- Holds one wheel's gearmotor and bearing housing on the chassis of a small indoor robot.
- Datum: the axle where it crosses the motor's mounting face; outboard is toward the wheel.
- Motor: 25 mm diameter, inboard of the face, with a 7 mm boss and two M3 threads 8.5 mm either side of the axle, level with it.
- Bearing housing: sits on the part's outboard side. Its 9 mm spigot reaches through and centres on the motor's boss. Two pockets in its face, 6.2 mm wide and 2 mm deep, take the heads of the motor's screws. Four M3 screws at 12 mm to each side and 8 mm above and below the axle.
- Chassis: a 4 mm steel plate, top 18 mm below the axle, which can be threaded where needed under the motor.
- The tyre starts 4 mm outboard of the datum.
- Worst load at the ground, 35 mm below the axle and 13 mm outboard: 37 N up with 22 N sideways.
- 100 a year.

The part joins an upright face to a flat floor, so one bend in laser-cut sheet does it. I choose 2.5 mm steel: it leaves 1.5 mm to the tyre and is thick enough to tap M3 for the housing.

The upright is weakest at the lower pair of housing screws, which sees about 22 x 27 + 37 x 12 = 1040 N mm. Less two 3 mm holes, its 48 mm width leaves 42 x 2.5² / 6 = 44 mm³, so the stress is 24 N/mm², far below yield.

The foot turns inboard under the motor, where there is room, and clears it by 3 mm. Four 4.5 mm holes take M4 screws. They lie 18 mm to each side of the axle, outside the motor's 12.5 mm radius, so a driver reaches them from above.

The centre hole is 9.6 mm for a 9 mm spigot. Housing and motor align on each other, and the sheet must not disturb that. The upright is 33 mm high with 8 mm corners. Zinc plating follows tapping.

CAD program (build123d, mm):

```python
"""Motor bracket. The origin is on the chassis's top, 18 mm straight below the brief's datum; x points outboard, z up."""

from build123d import *

AXLE_Z = 35
CHASSIS_Z = 13
CHASSIS_T = 4
FLOOR_Z = CHASSIS_Z + CHASSIS_T
BRACKET_T, BRACKET_W, BRACKET_H, BRACKET_FOOT, BRACKET_R = 2.5, 48, 33, 28, 8
BRACKET_HOLES = [(x, y) for x in (-9, -19.5) for y in (-18, 18)]
MOTOR_PITCH = 17
MOTOR_SCREWS = [(-MOTOR_PITCH / 2, 0), (MOTOR_PITCH / 2, 0)]
MOTOR_HOLES = [(0, 9.6), *[(x, 3.4) for x, _ in MOTOR_SCREWS]]
HOUSING_SCREWS = [(x, y) for x in (-12, 12) for y in (-8, 8)]
CUT = Mode.SUBTRACT
X, Y, Z = Vector(1, 0, 0), Vector(0, 1, 0), Vector(0, 0, 1)


def at(origin, way=Z, across=None):
    """The place whose z axis runs along way."""
    return Location(Plane(origin=origin, z_dir=way, x_dir=across or (Y if abs(Vector(way).X) > 0.5 else X)))


def outline(points):
    """A face from corners (x, y) or (x, y, radius)."""
    turn = sum(a[0] * b[1] - a[1] * b[0] for a, b in zip(points, points[1:] + points[:1]))
    with BuildSketch() as face:
        Polygon(*[p[:2] for p in (points if turn > 0 else points[::-1])], align=None)
        for x, y, *radius in points:
            if radius:
                fillet(face.vertices().sort_by_distance((x, y, 0))[0], radius[0])
    return face.sketch


def bore(place, d, depth):
    """A round body that runs down the z axis of place."""
    return Solid.make_cylinder(d / 2, depth).moved(place * Pos(0, 0, -depth))


t, rise = BRACKET_T, AXLE_Z - FLOOR_Z
with BuildPart() as bracket:
    with BuildSketch(Plane.XZ):
        add(outline([(t - BRACKET_FOOT, 0), (t, 0, 2 * t), (t, BRACKET_H), (0, BRACKET_H), (0, t, t), (t - BRACKET_FOOT, t)]))
    extrude(amount=BRACKET_W / 2, both=True)
    fillet(bracket.edges().filter_by(Axis.X).group_by(Axis.Z)[-1], BRACKET_R)
    add([bore(at((x, y, t)), 4.5, t) for x, y in BRACKET_HOLES], mode=CUT)
    add([bore(at((t, y, rise), X), d, t) for y, d in MOTOR_HOLES] + [bore(at((t, y, rise + z), X), 3, t) for y, z in HOUSING_SCREWS], mode=CUT)

result = bracket.part
```
